- Purpose: carries one front corner of a diesel engine and its alternator on a rubber mount.
- Datum: the engine's side pad is y = 0, y pointing outward; z = 0 is the crank's height; x = 0 is the pad's middle.
- Pad: 96 wide, from z = -55 to 25, with four M12 threads at x = ±27, z = -41 and 10.
- Mount: its top face is at z = -255. One M12 bolt with a 26 flange goes down into it at x = 0, y = 43.
- Two steel braces, 6 thick, will be welded inside the foot at x = ±49, up to z = -55.
- Load at the mount: 4 kN up or down, from jolts at three times the weight it carries; constant vibration.
- Oily engine room at up to 80 °C.
- 600 a year.

The mount lies far below the pad and 43 outboard, so the foot is an angle: an upright on the pad and a shelf on the mount. I fold it from one S235 plate, which keeps a weld out of the corner.

The upright carries the bending. From the mount to its middle is 38, so 4 kN gives 152 N m. Across the lower bolts the 110 width loses two 13.5 holes, leaving 83; at 10 thick that is 110 MPa. A 6 mm plate would pass 300 MPa there and yield.

Plate this thick needs an inside radius of 15. The bend ends at y = 25, and the mount bolt's flange starts at y = 30, so it sits flat. The shelf runs out to y = 70.

A width of 110 covers the pad and leaves the braces 3 inside the foot's edges. The upright ends at z = 32, 22 above the upper bolts. The 13.5 holes are drilled after bending, so they stay round and in place.

CAD program (CadQuery, mm):

```python
"""Engine foot. From the crank's height on the block's pad, y outward."""

import cadquery as cq

BOTH = (-1, 1)
CLEAR = {3: 3.4, 4: 4.5, 5: 5.5, 6: 6.6, 8: 9, 10: 11, 12: 13.5}  # ISO 273, medium
MOUNT_Y = 178
MOUNT_H = 45
FRONT_BEARER_Z = 225
CRANK_Z = 525
BLOCK_Y = 135
FOOT_W = 110
FOOT_T = 10
FOOT_Y = 205
FOOT_TOP = 32
FOOT_BOLTS = [(s * 27, z) for s in BOTH for z in (-41, 10)]
FOOT_Z = FRONT_BEARER_Z + MOUNT_H - CRANK_Z

inside = 1.5 * FOOT_T

# The folded sheet, in (y, z)
foot = (
    cq.Workplane("YZ")
    .polyline([
        (0, FOOT_TOP),
        (0, FOOT_Z),
        (FOOT_Y - BLOCK_Y, FOOT_Z),
        (FOOT_Y - BLOCK_Y, FOOT_Z + FOOT_T),
        (FOOT_T, FOOT_Z + FOOT_T),
        (FOOT_T, FOOT_TOP),
    ])
    .close()
    .extrude(FOOT_W / 2, both=True)
)
foot = foot.edges(cq.selectors.NearestToPointSelector((0, 0, FOOT_Z))).fillet(inside + FOOT_T)
foot = foot.edges(cq.selectors.NearestToPointSelector((0, FOOT_T, FOOT_Z + FOOT_T))).fillet(inside)

# Bolt holes to the block, and the hole for the mount
block_holes = cq.Workplane("XZ").pushPoints(FOOT_BOLTS).circle(CLEAR[12] / 2).extrude(-FOOT_T)
mount_hole = (
    cq.Workplane("XY", origin=(0, MOUNT_Y - BLOCK_Y, FOOT_Z))
    .circle(CLEAR[12] / 2)
    .extrude(FOOT_T)
)

result = foot.cut(block_holes).cut(mount_hole)
```
